A flat release bar slides under the pump deck of a slide stainer and opens its three pumps. Five posts hang from the deck. Four carry and guide the bar; three of these and the fifth each anchor a spring. All five are to be the same part: 2000 a year.

- The deck is aluminium, 3 mm thick, with 4 mm holes. Tubes lie close above it, so nothing may stand out of its top.
- The bar is 2 mm thick and slides 10.5 mm. Its slots are 5.8 mm wide. Its upper face runs 0.4 mm below the deck.
- The bar is put in place first, and the posts follow from below.
- A spring hook of 0.9 mm wire pulls sideways, 9 mm below the deck's underside, with up to 15.7 N.
- The bar is greased; drips of stain may reach the posts.

One part has to hold in the deck, carry the bar and anchor a spring, so it is a stepped turned part. I use 303 stainless, which machines freely and stands stain.

The top is 4.04 mm in diameter and is pressed into the deck's 4 mm hole. It ends 0.1 mm below the upper face, clear of the tubes. A 5 mm shoulder stops it against the underside and runs in the bar's slot with 0.4 mm free on each side.

Below that, an 8 mm collar carries the bar. It laps the slot by 1.1 mm on each side, and leaves 2.4 mm under the deck for the 2 mm bar. As the collar can't pass the slot, the post goes in from below.

The lower end is 3 mm thick, with a groove 1.5 mm wide for the hook. The highest bending stress is just under the collar: 15.7 N x 5.6 mm = 88 N mm, or 33 MPa. The groove's 1.8 mm core sees about 21 MPa.

The part in CadQuery (millimetres):

```python
"""Post. Pressed into the deck; it guides the release bar on its collar, and anchors a spring."""

import cadquery as cq

DECK_Z, DECK_T = 159, 3
HOOK_Z = 147
HOOK_D = 1.8
BAR_Z = 153.6


def turned(*profile):
    """Revolves (radius, z) points about z."""
    return cq.Workplane("XZ").polyline(profile).close().revolve(360, (0, 0), (0, 1))


def hook_groove():
    """The end of a pin that takes a spring's hook; z = 0 is the top of the deck."""
    z = HOOK_Z - DECK_Z
    return [(0, z - 2.5), (1.5, z - 2.5), (1.5, z - 0.75), (HOOK_D / 2, z - 0.75), (HOOK_D / 2, z + 0.75), (1.5, z + 0.75)]


collar = BAR_Z - DECK_Z
post = turned(*hook_groove(), (1.5, collar - 1), (4, collar - 1), (4, collar), (2.5, collar), (2.5, -DECK_T), (2.02, -DECK_T), (2.02, -0.4), (1.7, -0.1), (0, -0.1))

result = post
```
